Four rotor motors per aircraft, 15,000 aircraft: that makes 60,000 shafts a year.

Heights are from the motor's mounting face, upward. Two 684 bearings (4 x 9 x 4 mm) sit at -1 to 3 and at 8.6 to 12.6 mm in a fixed tube. The upper inner ring is bonded to the shaft. The rotating aluminium bell has a 4.00 mm bore from 12.6 to 17.5 mm and must never come loose. Above it the propeller's hub and plate have 2.6 mm holes up to 24 mm and want centring. They are screwed to the bell, so drive torque doesn't pass through the shaft.

The propeller pulls upward with up to 11 N at 7,500 rpm, and the lower bearing has to take that. Wires pass beneath, so stay above -4 mm. Rain gets in.

No torque passes, so the shaft only has to run true, carry 11 N of lift and resist rust. It is turned from 420 stainless, hardened to 50 HRC and ground.

The journal is 3.98 mm through both bearings. The 0.02 mm of play lets the lower ring slide on in assembly and gives the retaining compound its film in the upper one.

In the bell the diameter grows to 4.012 mm, a press fit of 0.012 mm. The larger part lies above the bearings, so they go on from below over the smaller journal.

The bell's aluminium sets that press. Reckoned as elastic, 0.03 mm would stress the bore to about 550 MPa, and 6061-T6 yields at 276 MPa. 0.012 mm gives about 220 MPa and still grips with some 600 N, against 11 N of lift.

Lift would pull the shaft out upward. A groove 3.2 mm in diameter, from -1.7 to -1 mm, takes a standard 0.6 mm clip, which bears on the lower inner ring. The groove is 0.1 mm wider than the clip, so the shaft must be held up, with the clip against that ring, while the compound in the upper one cures. Otherwise the upper bearing would take the lift.

Above the bell the shaft steps down to 2.5 mm and centres hub and plate with 0.1 mm of play. It ends at 24.6 mm, just proud of the plate, and at -2.6 mm below, clear of the wires.

The model, in CadQuery:

```python
"""Motor shaft."""

import cadquery as cq

TUBE_TOP = 12.6
BOSS_TOP = 17.5
SHAFT_D = 4
SHAFT_TIP = 2.5
JOURNAL = SHAFT_D / 2 - 0.01  # radius under a bearing, with room for retaining compound
PLATE_TOP = 24


def lathe_piece(profile):
    """Revolves a half section of corners (radius, z) about the Z axis."""
    return cq.Workplane("XZ").polyline(profile).close().revolve(360, (0, 0), (0, 1))


MOTOR_SHAFT = [(0, -2.6), (1.7, -2.6), (JOURNAL, -2.3), (JOURNAL, -1.7), (1.6, -1.7), (1.6, -1), (JOURNAL, -1), (JOURNAL, TUBE_TOP), (SHAFT_D / 2 + 0.006, TUBE_TOP + 0.3),
               (SHAFT_D / 2 + 0.006, BOSS_TOP - 0.2), (SHAFT_TIP / 2, BOSS_TOP - 0.2), (SHAFT_TIP / 2, PLATE_TOP + 0.3), (SHAFT_TIP / 2 - 0.3, PLATE_TOP + 0.6), (0, PLATE_TOP + 0.6)]  # groove for a DIN 6799 3.2 clip

result = lathe_piece(MOTOR_SHAFT)
```
